The electronics behind a robot's front window sit in a bent sheet channel that is open at its left and right ends, and this part closes one end against rain and dust. Inside, the channel is 158 mm high, and 52 mm deep from its back to the window; its back corners have a radius of 1 mm. There are 20 mm along the channel for the closure. The window is polycarbonate, flat here and held only by adhesive tape, so it must not be pushed off. The tape is 2.3 mm thick and lies on the channel's outward lips; it starts 4 mm beyond the inner faces of the upper and lower walls. These walls turn into the lips round bends of 2 mm outer radius. It works outdoors from -20 to 40 °C, and nothing moves once it is built. A hundred are wanted each year.

What I need is a soft plug that makes up for the tolerance of a bent channel. EPDM sponge stands weather and frost, and a flat piece cut from sheet needs almost no tooling.

I make it 158 mm high, to fit between the channel's walls, with 1 mm corner radii that follow the bends. In depth it is 53.6 mm, which is 1.6 mm more than the space, so the window presses it shut. That is only 3 % of its depth. A firmer squeeze would seal no better against rain and would pull at the tape day and night.

The sheet is 6 mm thick, about a third of the length available. A bed of silicone along the channel's three sides holds the piece upright and fills the gaps along them. On its own this bed leaves a leak at the two front corners: between lip and window, a hole 4 mm wide stays open from the sponge to the tape. It is 2.3 mm high at the tape and 4.3 mm at the sponge, where the bend falls away. So I have the silicone carried round each of these corners as far as the tape, just before the window goes on. It fills the bend and stands 3 mm above the lip's face all the way from the sponge, so that the window beds 0.7 mm into it and closes the hole. It has to be a neutral alkoxy type, which doesn't crack polycarbonate.

The part in OpenSCAD (millimetres):

```openscad
// Face seal. Closes an end of the carrier, bedded in silicone that goes on round the front corners to the tape; its y runs forward from the carrier's back. Drawn at its free size: the face presses on it.

$fn = 96;

BODY_L = 626;
FACE_T = 2;
FACE_PROUD = 2;
FACE_SEAL_T = 6;
FACE_SEAL_SQUEEZE = 1.6;
TUBE = 20;
POST_Y = 250;
CARRIER_Z = [398, 558];
CARRIER_T = 1;
CARRIER_Y = -POST_Y - TUBE / 2;
FACE_Y = -BODY_L / 2 - FACE_PROUD;

module plate(w, h, r) {
    offset(r = r)
        square([w - 2 * r, h - 2 * r], center = true);
}

high = CARRIER_Z[1] - CARRIER_Z[0] - 2 * CARRIER_T;
deep = CARRIER_Y - CARRIER_T - FACE_Y - FACE_T + FACE_SEAL_SQUEEZE;

translate([0, deep / 2, 0])
    linear_extrude(height = FACE_SEAL_T)
        plate(high, deep, CARRIER_T);
```
